A drifting sensor float has a tubular hull that needs a bottom end. The end piece also holds the plug that later floods the float. Datum: centre of the sea face, z upwards, in mm.

- Tube: 114.3 outside, bore 111.6 for the last 17, flared to 113.4 over the 2.5 at its mouth so that the O-ring enters uncut, end at z = 4. O-ring 106 × 3.
- Four hanging arms rest against the rim at radius 60.
- The rubber plug has a lip of 23.4. It seals in a 22 bore and seats at z = 11; a 13 spring passes behind it.
- Inner face at z = 19. It takes M4 tie rods at (±43, 0), entering 9.5, an M4 probe 8 long at (−16, 21), and M3 screws at (±26, 0), entering 7.
- Hydrophone at (13, 20): head 19 × 11, flush with the sea face; stem 8, nut inside.
- Salt water for a year, 0.5 bar outside.
- 1,500 a year.

Tube seat, rim and plug recess share one axis, so the cap is turned from 6061-T6 bar, then drilled and tapped on the mill, anodised and painted.

A flange 120 across and 4 thick seats the tube and stands 2.85 proud of it, so the arms touch the flange and not the tube. The spigot is 15 long with 0.15 of clearance. Its groove has a root of 107.1, which leaves 2.25 for the 3 mm cord, a squeeze of 25%. A 20° ramp on its end leads it into the tube.

The plug's recess has the same ramp at its mouth. That opens it to 23.5, just enough for the 23.4 lip to enter without being cut.

All threaded holes are blind. The deepest leaves nearly 5 mm of metal towards the sea, so no thread has to seal. Between recess and hydrophone pocket 3.1 mm remains, and 2.4 mm at the flared mouth.

The model, in OpenSCAD:

```openscad
// Bottom cap.

$fn = 96;
eps = 0.01;

SIDES = [1, -1];
LEAD_IN = 0.5;
LAND_D = 111.6;
SEAL_RAMP = 2;
SEAL_RAMP_ANGLE = 20;
SPIGOT_D = LAND_D - 0.15;
SPIGOT_L = 15;
GROOVE_W = 4;
GROOVE_DEPTH = 2.25;
GROOVE_AT = 5;
GROOVE_ROOT_D = LAND_D - 2 * GROOVE_DEPTH;
RAMP_RISE = SEAL_RAMP * tan(SEAL_RAMP_ANGLE);
CAP_D = 120;
CAP_FLANGE = 4;
CAP_H = CAP_FLANGE + SPIGOT_L;
RECESS_D = 22;
RECESS_DEPTH = 11;
PORT_D = 15;
ROD_X = 43;
HYDROPHONE_AT = [13, 20];
HYDROPHONE_D = 19;
HYDROPHONE_L = 11;
STEM_D = 8;
THERMISTOR_AT = [-16, 21];
CAP_M4_TAP_L = 11;
CAP_M3_TAP_L = 8;
DRILL_PAST_TAP = 2.5;
POCKET_D = HYDROPHONE_D + 0.5;
STEM_CLEAR = STEM_D + 0.2;
BRIDGE_SCREW_X = 26;

// Half outline of a sealing spigot, from its shoulder to its end.
function spigot_outline(shoulder) =
    let (r = SPIGOT_D / 2, root = GROOVE_ROOT_D / 2)
    [
        [r, shoulder],
        [r, shoulder + GROOVE_AT],
        [root, shoulder + GROOVE_AT],
        [root, shoulder + GROOVE_AT + GROOVE_W],
        [r, shoulder + GROOVE_AT + GROOVE_W],
        [r, shoulder + SPIGOT_L - SEAL_RAMP],
        [r - RAMP_RISE, shoulder + SPIGOT_L]
    ];

// A blind hole from z = 0 downward, with the drill's point and its thread at the major diameter.
module drilled(d, depth, thread, thread_l, angle = 140) {
    rotate_extrude()
        polygon([
            [0, eps],
            [thread / 2, eps],
            [thread / 2, -thread_l],
            [d / 2, -thread_l],
            [d / 2, -depth],
            [0, -depth - d / 2 / tan(angle / 2)]
        ]);
}

CAP_OUTSIDE = concat(
    [
        [CAP_D / 2 - LEAD_IN, 0],
        [CAP_D / 2, LEAD_IN],
        [CAP_D / 2, CAP_FLANGE]
    ],
    spigot_outline(CAP_FLANGE)
);
// From the spigot's end down to the sea's side.
CAP_INSIDE = [
    [PORT_D / 2, CAP_H],
    [PORT_D / 2, RECESS_DEPTH + LEAD_IN],
    [PORT_D / 2 + LEAD_IN, RECESS_DEPTH],
    [RECESS_D / 2, RECESS_DEPTH],
    [RECESS_D / 2, SEAL_RAMP],
    [RECESS_D / 2 + RAMP_RISE, 0]
];
CAP_M4_HOLES = [[ROD_X, 0], [-ROD_X, 0], THERMISTOR_AT];
CAP_M3_HOLES = [for (s = SIDES) [s * BRIDGE_SCREW_X, 0]];

module cap() {
    difference() {
        rotate_extrude($fn = 360)
            polygon(concat(CAP_OUTSIDE, CAP_INSIDE));

        translate([0, 0, CAP_H]) {
            for (p = CAP_M4_HOLES)
                translate(p)
                    drilled(3.3, CAP_M4_TAP_L + DRILL_PAST_TAP, 4, CAP_M4_TAP_L);
            for (p = CAP_M3_HOLES)
                translate(p)
                    drilled(2.5, CAP_M3_TAP_L + DRILL_PAST_TAP, 3, CAP_M3_TAP_L);
        }

        // The hydrophone goes in from the sea's side, its face flush with the cap.
        translate([HYDROPHONE_AT.x, HYDROPHONE_AT.y, -eps]) {
            cylinder(d = STEM_CLEAR, h = CAP_H + 2 * eps);
            cylinder(d = POCKET_D, h = HYDROPHONE_L + eps);
        }
    }
}

cap();
```
